A commercial cooking cabinet has a welded frame. This cross rail ties its left side to its middle, at seven places.

- The neighbours are 30 mm square tubes whose facing sides stand 507 mm apart. Sheet lies across rail and neighbours, so their faces must be flush.
- Worst place: under the ingredient feeder. Two feet press down with 550 N each, 120 mm from one end and 75 mm from the other.
- Some of the rails lie in steam, grease and detergent.
- The same piece serves all seven places.
- 2,800 a year.

Flush faces on 30 mm neighbours settle the outside at 30 x 30 mm, so only the wall is left to choose.

With its ends taken as free to turn, the rail sees 501 N x 120 mm = 60 N m under the first foot. With its rounded corners, a 2 mm wall gives a section modulus of about 1,870 mm³, hence 32 MPa. 304 yields at about 215, so the wall has ample reserve for knocks in transport.

304 stands the steam and detergent without a coating, which welding would burn off anyway. The tube is stock, with 3 mm outer corners, sawn square to 507 mm. It has no holes, so it fits either way round at every place.

The part in build123d (millimetres):

```python
"""Long rail."""

from collections import namedtuple
from build123d import *

class Span(namedtuple("Span", "lo hi")):
    """From one coordinate to another."""

    mid = property(lambda self: (self.lo + self.hi) / 2)
    size = property(lambda self: self.hi - self.lo)

    def grown(self, by):
        return Span(self.lo - by, self.hi + by)


def around(mid, size):
    return Span(mid - size / 2, mid + size / 2)


TUBE, TUBE_WALL, TUBE_R = 30, 2, 3  # frame tube
FRAME_X = Span(3, 757)
POST_X = (FRAME_X.lo + TUBE / 2, 555, FRAME_X.hi - TUBE / 2)  # left, middle, right
WET_X = Span(POST_X[0], POST_X[1]).grown(-TUBE / 2)
X, Y, Z = Vector(1, 0, 0), Vector(0, 1, 0), Vector(0, 0, 1)
CUT = Mode.SUBTRACT
SKETCH_PLANE = {"x": (Plane.YZ, X), "y": (Plane.XZ, Y), "z": (Plane.XY, Z)}


def outline(points, corner=fillet):
    """A sketch through corners (u, v), or (u, v, size) where one is rounded or chamfered."""
    with BuildSketch(mode=Mode.PRIVATE) as sketch:
        with BuildLine():
            Polyline([p[:2] for p in points], close=True)
        make_face()
        for u, v, *size in points:
            if size and size[0]:
                corner(sketch.vertices().sort_by_distance((u, v, 0))[0], size[0])
    return sketch.sketch


def oblong(u, v, r=0):
    return outline([(u[0], v[0], r), (u[1], v[0], r), (u[1], v[1], r), (u[0], v[1], r)])


def push(sketch, axis, span, mode=Mode.ADD):
    """Extrudes a sketch, drawn in the other two coordinates, over a span of an axis."""
    plane, way = SKETCH_PLANE[axis]
    start = Pos(way * span[0]) * plane.location
    add([Solid.extrude(start * face, way * (span[1] - span[0])) for face in sketch.faces()], mode=mode)


def frame_tube(axis, span):
    for size, r, mode in ((TUBE, TUBE_R, Mode.ADD), (TUBE - 2 * TUBE_WALL, TUBE_R - TUBE_WALL, CUT)):
        push(oblong(around(0, size), around(0, size), r), axis, span, mode)


with BuildPart() as part:
    frame_tube("x", around(0, WET_X.size))

result = part.part
```
